- Swings a weight about a fixed upright hub, to rock a figure. Ten a year, indoors, unlubricated.
- Driven by a brass pinion: module 1, 25 teeth, 20° pressure angle, axis 37.5 mm from the hub's. Its teeth run from below the datum to 5.5 mm above it. Pinion travel ±90°, wanted swing ±45°. Peak torque at the pinion 0.54 N·m.
- Runs on a 6802 bearing, 24 mm outside and 5 mm wide. The outer ring turns with this part, and must not creep or slip out upwards. A 17.5 mm hub collar stands above the bearing.
- Datum: the bearing's lower face. A flat arm bolts on there, with M3 threads at radius 18, at 30°, 150° and 270°, and covers the bearing's rim.
- Height free above the datum: 7 mm.
- Extra mass here is useful as ballast.

Half the pinion's travel means twice its teeth: 50 at module 1, which also fits the 37.5 mm centres.

The peak torque puts 0.54 / 0.0125 = 43 N on a tooth. Over the 5.5 mm of face they share that is about 19 MPa, so strength doesn't decide the material. Steel does well because mass is welcome here, and C45 hobs cleanly. The blank is turned first, then the teeth are hobbed.

The bearing's outer ring turns with the gear, so its 24 mm seat is M7, a close transition fit against creep. The seat is 5 mm deep, flush with the bearing. The last millimetre closes in to a 21.5 mm lip, which holds the ring from above and clears the collar by 2 mm.

At 6 mm thick, 1 mm of height is left. The three screws are countersunk to stay inside it. The teeth are thinned by 0.2 mm, so that small errors in centre distance don't bind them.

The model, in CadQuery:

```python
"""Weight gear."""

import math
import cadquery as cq


def sin(degrees):
    return math.sin(math.radians(degrees))


def cos(degrees):
    return math.cos(math.radians(degrees))


def tan(degrees):
    return math.tan(math.radians(degrees))


def polar(radius, degrees):
    return radius * cos(degrees), radius * sin(degrees)


M3_CLEAR = 3.4
M3_SINK = 6.8  # ISO 10642
BEARING_D = 24
BEARING_W = 5
CHAMFER = 0.5
MODULE = 1
GEAR_TEETH = 50
GEAR_BACKLASH = 0.2
GEAR_T = 6
GEAR_LIP_D = 21.5
GEAR_SCREWS = [polar(18, a) for a in (30, 150, 270)]


def gear_outline(teeth, backlash):
    """Involute teeth of 20 degrees, one of them on +x."""
    pitch = MODULE * teeth / 2
    base, tip, root = pitch * cos(20), pitch + MODULE, pitch - 1.25 * MODULE
    start = max(base, root)

    def half_angle(radius):
        pressure = math.acos(base / radius)
        return math.degrees((math.pi * MODULE / 2 - backlash) / (2 * pitch) + tan(20) - math.radians(20) - math.tan(pressure) + pressure)

    radii = [start + (tip - start) * (k / 5) ** 1.5 for k in range(6)]
    step, foot = 360 / teeth, half_angle(start)
    outline = cq.Workplane("XY").moveTo(*polar(root, -foot))
    for k in range(teeth):
        a = k * step
        if start > root:
            outline = outline.lineTo(*polar(start, a - foot))
        outline = (
            outline
            .spline([polar(r, a - half_angle(r)) for r in radii[1:]], includeCurrent=True)
            .threePointArc(polar(tip, a), polar(tip, a + half_angle(tip)))
            .spline([polar(r, a + half_angle(r)) for r in radii[-2::-1]], includeCurrent=True)
        )
        if start > root:
            outline = outline.lineTo(*polar(root, a + foot))
        outline = outline.threePointArc(polar(root, a + step / 2), polar(root, a + step - foot))
    return outline.close()


lip = cq.Workplane("XY").circle(GEAR_LIP_D / 2).extrude(GEAR_T)
seat = cq.Workplane("XY").circle(BEARING_D / 2).extrude(BEARING_W)  # M7 seat for a 6802 bearing

gear = (
    gear_outline(GEAR_TEETH, GEAR_BACKLASH)
    .extrude(GEAR_T)
    .cut(lip)
    .cut(seat)
    .edges(cq.selectors.NearestToPointSelector((0, 0, 0)))
    .chamfer(CHAMFER)
)
gear = (
    gear.copyWorkplane(cq.Workplane("XY", origin=(0, 0, GEAR_T)))
    .pushPoints(GEAR_SCREWS)
    .cskHole(M3_CLEAR, M3_SINK, 90)
)

result = gear
```
